Beside the motor, a gearhead's first stage runs fast and must be quiet. Its planets also have to accept a motor pinion that the customer pushes in blind. Zero is the floor behind the planets.
- Pinion: 16 teeth, module 0.2, 20 degrees, shift +0.1, tips 3.6 mm. It comes through the floor, with the leading ends of its teeth pointed.
- Fixed acetal ring: 76 teeth, tips 14.9 mm, roots 15.7 mm.
- Centre distance to both: 4.6 mm.
- Steel axle: 2 mm, standing out of a carrier whose face lies at 2.7 mm. The planet is lowered in first, and the axle then enters it from the carrier's side.
- Speed on the axle: 2,200 rpm.
- Load on the axle: 1.8 N running, 4.4 N at standstill.
- Grease for life, damp air at times.
- 150,000 a year.

With loads of a few newtons, unfilled nylon is strong enough. It runs quietly, and without glass fibres it doesn't abrade the acetal ring.

The gear has (76 - 16) / 2 = 30 teeth and is 2.5 mm wide, 0.1 mm short of its neighbours on each side. Its bore is 2.08 mm, which leaves 0.08 mm of play for the moulding tolerance and the grease. Damp air takes none of it, because a free nylon gear swells all over and its bore widens too.

Moulding makes the end shapes free. At the floor side each tooth is pointed over the last 0.2 mm, like the pinion's, so the incoming pinion slides into a gap and doesn't butt. At the carrier side the bore opens by 0.3 mm to catch the axle.

Three gates feed the part evenly from that same face. A gate stub can stand 0.5 mm tall, and the carrier is only 0.1 mm away, so each gate sits in a pocket 0.9 mm across and 0.5 deep, midway between the bore's mouth and the tooth roots.

CAD program (CadQuery, mm):

```python
"""Planet. z = 0 is its rear end, 0.1 above the floor; its front end faces the carrier."""

from math import acos, asin, cos, degrees, pi, radians, sin, sqrt, tan
import cadquery as cq

LEAD_IN = 0.3
DEDENDUM, ROOT_FILLET = 1.25, 0.3  # shares of the module
MODULE, PRESSURE_ANGLE = 0.2, 20
TEETH, SHIFT, TIP_D = 30, -0.1, 6.3
THINNING = 0.03  # comes off each tooth
WIDTH = 2.5
TOOTH_CHAMFER = 0.15
TOOTH_POINT_L, TOOTH_POINT_ANGLE = 0.3, 35  # pinion and first planets meet with pointed tooth ends, and so find their mesh
PLANET_BORE = 2.08
GATE_SINK = 0.5  # depth of a pocket
PLANET_GATE_POCKET_D = 0.9

ROOT_D = MODULE * (TEETH + 2 * (SHIFT - DEDENDUM))


def polar(radius, angle):
    return radius * cos(radians(angle)), radius * sin(radians(angle))


def gear_teeth():
    """Outline of a planet, a little over its tips, which its blank then sets; the first tooth points along x."""
    alpha, fillet_r, pitch = radians(PRESSURE_ANGLE), ROOT_FILLET * MODULE, 360 / TEETH
    base = MODULE * TEETH / 2 * cos(alpha)
    at_base = (pi / 2 + 2 * SHIFT * tan(alpha) - THINNING / MODULE) / TEETH + tan(alpha) - alpha

    def half(radius):
        roll = acos(min(base / radius, 1))
        return degrees(at_base - tan(roll) + roll)

    inner, outer = ROOT_D / 2, TIP_D / 2 + 0.01
    foot = max(base, inner + 1.1 * fillet_r)
    middle = (foot + outer) / 2
    # The root fillet runs from the root circle to the radial foot of the flank
    fillet_angle = half(foot) + degrees(asin(fillet_r / (inner + fillet_r)))
    fillet_top = sqrt((inner + fillet_r) ** 2 - fillet_r**2)

    outline = cq.Workplane("XY").moveTo(*polar(inner, fillet_angle - pitch))
    for i in range(TEETH):
        a = i * pitch
        outline = (
            outline.threePointArc(polar(inner, a - pitch / 2), polar(inner, a - fillet_angle))
            .tangentArcPoint(polar(fillet_top, a - half(foot)), relative=False)
            .lineTo(*polar(foot, a - half(foot)))
            .threePointArc(polar(middle, a - half(middle)), polar(outer, a - half(outer)))
            .threePointArc(polar(outer, a), polar(outer, a + half(outer)))
            .threePointArc(polar(middle, a + half(middle)), polar(foot, a + half(foot)))
            .lineTo(*polar(fillet_top, a + half(foot)))
            .tangentArcPoint(polar(inner, a + fillet_angle), relative=False)
        )
    return outline.close()


def tooth_points():
    """What comes off both flanks of a tooth to point its rear end."""
    land, root = MODULE / 10, ROOT_D / 2
    wide = land + TOOTH_POINT_L * tan(radians(TOOTH_POINT_ANGLE))
    wedges = cq.Workplane("YZ", origin=(root + ROOT_FILLET * MODULE, 0, 0))
    for side in (-1, 1):
        wedges = wedges.polyline([(side * land, 0), (side * wide, 0), (side * wide, TOOTH_POINT_L)]).close()
    return wedges.extrude(TIP_D / 2 - root)


def nylon_planet():
    """Its rear end goes in first and is chamfered; its teeth end square at the front, where the mould parts."""
    bore, tip, c = PLANET_BORE / 2, TIP_D / 2, TOOTH_CHAMFER
    blank = (
        cq.Workplane("XZ")
        .polyline([(bore, 0), (tip - c, 0), (tip, c), (tip, WIDTH), (bore + LEAD_IN, WIDTH), (bore, WIDTH - LEAD_IN)])
        .close()
        .revolve(360, (0, 0, 0), (0, 1, 0))
    )
    # Three places midway between the mouth of the bore and the roots of the teeth
    gates = (
        cq.Workplane("XY", origin=(0, 0, WIDTH))
        .polarArray((PLANET_BORE + 2 * LEAD_IN + ROOT_D) / 4, 0, 360, 3)
        .circle(PLANET_GATE_POCKET_D / 2)
        .extrude(-GATE_SINK)
    )
    return gear_teeth().extrude(WIDTH).intersect(blank).cut(gates)


# Unfilled nylon planet of the first stage, its teeth pointed toward the motor
wedges = tooth_points().val()
points = cq.Workplane("XY").polarArray(0, 0, 360, TEETH).eachpoint(lambda loc: wedges.moved(loc))

result = nylon_planet().cut(points)
```
